This panel is a robot's face: two lit eyes above a sloping touch screen. Positions are from the neck's axis and the floor.

- Head outline: 175 mm radius, domed above 832 mm.
- Face: upright, 14 mm behind the axis. From 899 mm height a deck slopes down forward at 28 degrees.
- Eyes: lenses 62.7 × 3 mm, flush, 85 mm to each side at 940 mm. Boards 10 mm behind the face, screws 38 mm to both sides of each eye's centre, on a line falling 38 degrees outward.
- Screen: opening 190 × 150 mm, centred 82 mm down the deck. Its bracket has holes on 246 × 56 mm, 12 mm under the deck's wall.
- Microphone: 9.7 mm, 197 mm down the deck.
- Rear cover: M4 screws 144 mm to each side at 906 mm. Chin cover: screws from below, 30 mm to each side, 198 mm ahead.
- Joints, with 0.3 mm gaps: chin cover at 759 mm height; cheek covers 9 mm under the deck's face, square to it, and 90 mm to each side at the chin.
- Hand grip: two elbows, 22 mm across, pass through the joint with the chin cover, 69 mm to each side at 759 mm, with 1 mm of play all round.
- An acrylic brim is bonded on with 0.6 mm of elastic adhesive.
- Hands press the screen; 20 a year.

Eyes, screen, microphone and brim must line up, so one piece carries them all. It has curved skins, two planes and bosses in several directions, which suits sintered PA12, filled, sanded and painted.

The walls are 3 mm. Each eye has a 63 mm opening with a ring behind it, bored to 56 mm. That leaves a 3.5 mm ledge on which the lens lies flush. Bosses of 8 mm reach 10 mm back for the eye boards.

Four 9 mm bosses under the deck hold the screen's bracket, so a press on the glass goes into the deck at four places beside the opening. The microphone sits in a short collar behind a 9 × 2 mm slot.

Acrylic and nylon expand differently, so the brim's adhesive needs an even thickness. Seven pads, 0.5 mm high, set it, with a 0.1 mm film of adhesive over them: five round the face and two on the deck.

Bosses for threaded inserts take the rear cover's screws, which are undone in service.

The model, in build123d:

```python
"""Face panel."""

import math
from functools import cache
from build123d import *

R = 175  # torso and head
WALL = 3  # all covers
SEAM = 0.3
NECK_GAP = 3
NECK = 709
DOME = 832
HEAD_LOW = NECK + NECK_GAP / 2
FACE_Y, DECK_Z, DECK_SLOPE, DECK_RIM = 14, 899, 28, 9
EYE_X = 85
EYE_Z = 940
EYE_D = 63
SCREEN_W, SCREEN_H, SCREEN_S = 190, 150, 82  # the opening; SCREEN_S runs down the deck to its middle
CHEEK_X, CHIN_HALF, CHIN_LOW, CHIN_NOSE, CHIN_ROUND = 90, 86, 737, -224, 7
GRIP_Z = 759
GRIP_HALF = 80
GRIP_END_T = 22
NECK_PLATE = 10
HEAD_PLATE_Z = 707
HEAD_TOP = HEAD_PLATE_Z + NECK_PLATE
SCREEN_FEET = (246, 56)
SCREEN_BOSS = 12
VISOR_PAD, VISOR_PAD_H, VISOR_PAD_PITCH = (6, 2), 0.5, 30  # the pads under the visor's edge, and degrees between those on the face
VISOR_PAD_R = R - VISOR_PAD[1]
EYE_EARS = 38
EYE_DEEP = 10
GRIP_END_ROUND = 10
GRIP_PLAY = 1
GRIP_X = GRIP_HALF - GRIP_END_T / 2
CUT, KEEP = Mode.SUBTRACT, Mode.INTERSECT
FAR = 600
SIDES = (1, -1)  # left, right


def sin(degrees):
    return math.sin(math.radians(degrees))


def cos(degrees):
    return math.cos(math.radians(degrees))


def facing(origin, way, across=None):
    """A place whose z points along way."""
    return Plane(origin, x_dir=across, z_dir=way).location


def block(x=(-FAR, FAR), y=(-FAR, FAR), z=(-FAR, 2 * FAR), mode=Mode.ADD):
    """A box between limits, in the part being built."""
    with Locations((sum(x) / 2, sum(y) / 2, sum(z) / 2)):
        Box(abs(x[1] - x[0]), abs(y[1] - y[0]), abs(z[1] - z[0]), mode=mode)


def rod(places, d, z0, z1, mode=Mode.ADD):
    """A cylinder from z0 to z1 at each place, in the part being built."""
    with Locations(*places), Locations((0, 0, (z0 + z1) / 2)):
        Cylinder(d / 2, abs(z1 - z0), mode=mode)


def bore(places, d, z0, z1):
    rod(places, d, z0, z1, CUT)


def grid(width, height, z=0):
    return [Pos(x * width / 2, y * height / 2, z) for y in SIDES for x in SIDES]


def pair(apart, z=0):
    return [Pos(x * apart / 2, 0, z) for x in SIDES]


def each(*lists):
    """Every place of the last list within every place of the lists before it."""
    return lists[0] if len(lists) == 1 else [a * b for a in lists[0] for b in each(*lists[1:])]


DECK = Plane((0, FACE_Y, DECK_Z), x_dir=(1, 0, 0), z_dir=(0, -sin(DECK_SLOPE), cos(DECK_SLOPE)))  # y runs up the slope


@cache
def head_body(inset=0.0, low=HEAD_LOW):
    r = R - inset
    with BuildPart() as body:
        with BuildSketch(Plane.YZ):
            with BuildLine():
                Polyline((0, DOME + r), (0, low), (r, low), (r, DOME))
                RadiusArc((r, DOME), (0, DOME + r), -r)
            make_face()
        revolve(axis=Axis.Z)
    return body.part


@cache
def chin_body(inset=0.0):
    with BuildPart() as body:
        block((CHIN_ROUND - CHIN_HALF, CHIN_HALF - CHIN_ROUND), (CHIN_NOSE + CHIN_ROUND, -120), (CHIN_LOW + CHIN_ROUND, DECK_Z))
        split(bisect_by=DECK.offset(-CHIN_ROUND), keep=Keep.BOTTOM)
        offset(amount=CHIN_ROUND - inset, kind=Kind.ARC)
    return body.part


@cache
def jaw_body(inset=0.0):
    """The head ahead of the face and under the sloping deck, with the chin."""
    with BuildPart() as body:
        add(head_body(inset, HEAD_LOW - inset))
        split(bisect_by=DECK.offset(-inset), keep=Keep.BOTTOM)
        if not inset:
            fillet(body.faces().filter_by(DECK).edges(), WALL)
        add(chin_body(inset))
        block(y=(-FAR, FACE_Y + WALL + inset), mode=KEEP)
    return body.part


CHIN_SCREWS = each([Pos(0, -198)], pair(60))
SCREEN_AT = DECK.location * Pos(0, -SCREEN_S, -WALL)
MIC_AT = DECK.location * Pos(0, -197, -WALL)
EYES = [facing((side * EYE_X, FACE_Y, EYE_Z), (0, -1, 0), (EYE_Z - DOME, 0, -side * EYE_X)) for side in SIDES]  # x square to the dome's radius
VISOR_PADS = [Pos(0, FACE_Y, DOME) * Rot(90, 0, k * VISOR_PAD_PITCH) * Pos(0, VISOR_PAD_R) for k in range(-2, 3)]
DOME_ON_DECK = DECK.to_local_coords(Vector(0, 0, DOME))
VISOR_PADS += each([DECK.location * Pos(0, DOME_ON_DECK.Y)], pair(2 * math.sqrt(VISOR_PAD_R ** 2 - DOME_ON_DECK.Z ** 2)), [Rot(0, 0, 90)])
SHELL_Y = FACE_Y + WALL
HIGH_BOSSES = [facing((side * 144, SHELL_Y + 10, 906), (0, 1, 0)) for side in SIDES]


@cache
def jaw_shell():
    with BuildPart() as shell:
        add(jaw_body())
        add(jaw_body(WALL), mode=CUT)
        with BuildSketch(Plane.XZ.offset(-CHIN_NOSE)), Locations((GRIP_X, GRIP_Z), (-GRIP_X, GRIP_Z)):
            RectangleRounded(GRIP_END_T + 2 * GRIP_PLAY, GRIP_END_T + 2 * GRIP_PLAY, GRIP_END_ROUND + GRIP_PLAY)
        extrude(amount=12, both=True, mode=CUT)
    return shell.part


def lap_band(inset):
    """A skin 2 thick inside the head's wall, for the lips that lap the seams."""
    with BuildPart() as band:
        add(head_body(inset, HEAD_TOP + 8))
        add(head_body(WALL + SEAM + 2, HEAD_TOP), mode=CUT)
    return band.part


@cache
def make_face_panel():
    """The face with the eyes, the sloping deck with the screen's opening, and the top of the chin."""
    with BuildPart() as zone:
        block()
        split(bisect_by=DECK.offset(-DECK_RIM))
        block((-CHEEK_X, CHEEK_X), (-FAR, -100), (GRIP_Z, DECK_Z))
    with BuildPart() as behind:  # seats and bosses behind the face
        add(lap_band(WALL + SEAM))
        block(y=(SHELL_Y - 1, SHELL_Y + 5), z=(DECK_Z + 16, FAR * 2), mode=KEEP)
        rod(EYES, EYE_D + 5, -WALL - 3, -1)
        rod(each(EYES, pair(2 * EYE_EARS)), 8, -EYE_DEEP, -1)
        rod(HIGH_BOSSES, 11, -11, 0)
        add(head_body(WALL + SEAM), mode=KEEP)
    with BuildPart() as face:
        add(head_body(0.1))  # just within the deck's rounded rim
        block(y=(FACE_Y, SHELL_Y), mode=KEEP)
        split(bisect_by=DECK.offset(-WALL))
        add(behind.part)
        bore(EYES, EYE_D, -WALL, 1)
        bore(EYES, EYE_D - 7, -EYE_DEEP, 0)
        bore(each(EYES, pair(2 * EYE_EARS)), 2.3, -EYE_DEEP, -1.5)
        bore(HIGH_BOSSES, 5, -8, 0)
    with BuildPart() as bosses:
        rod(CHIN_SCREWS, 9, GRIP_Z, DECK_Z)
        split(bisect_by=DECK.offset(-1), keep=Keep.BOTTOM)
        bore(CHIN_SCREWS, 2.8, GRIP_Z, GRIP_Z + 14)
        rod(each([SCREEN_AT], grid(*SCREEN_FEET)), 9, -SCREEN_BOSS, 1)
        bore(each([SCREEN_AT], grid(*SCREEN_FEET)), 2.8, -SCREEN_BOSS, 0)
        rod([MIC_AT], 14, -6, 1)
        bore([MIC_AT], 9.9, -6, 0)
    with BuildPart() as panel:
        add(jaw_shell())
        add(zone.part, mode=KEEP)
        add(face.part)
        add(bosses.part)
        with Locations(*VISOR_PADS):  # they set the thickness of the visor's adhesive
            Box(*VISOR_PAD, 2 * VISOR_PAD_H)
        with BuildSketch(DECK):
            with Locations((0, -SCREEN_S)):
                RectangleRounded(SCREEN_W, SCREEN_H, 1.5)
        extrude(amount=-WALL - 1, mode=CUT)
        with BuildSketch(Plane(MIC_AT)):
            SlotOverall(9, 2)
        extrude(amount=WALL + 1, mode=CUT)
    return panel.part


result = make_face_panel()
```
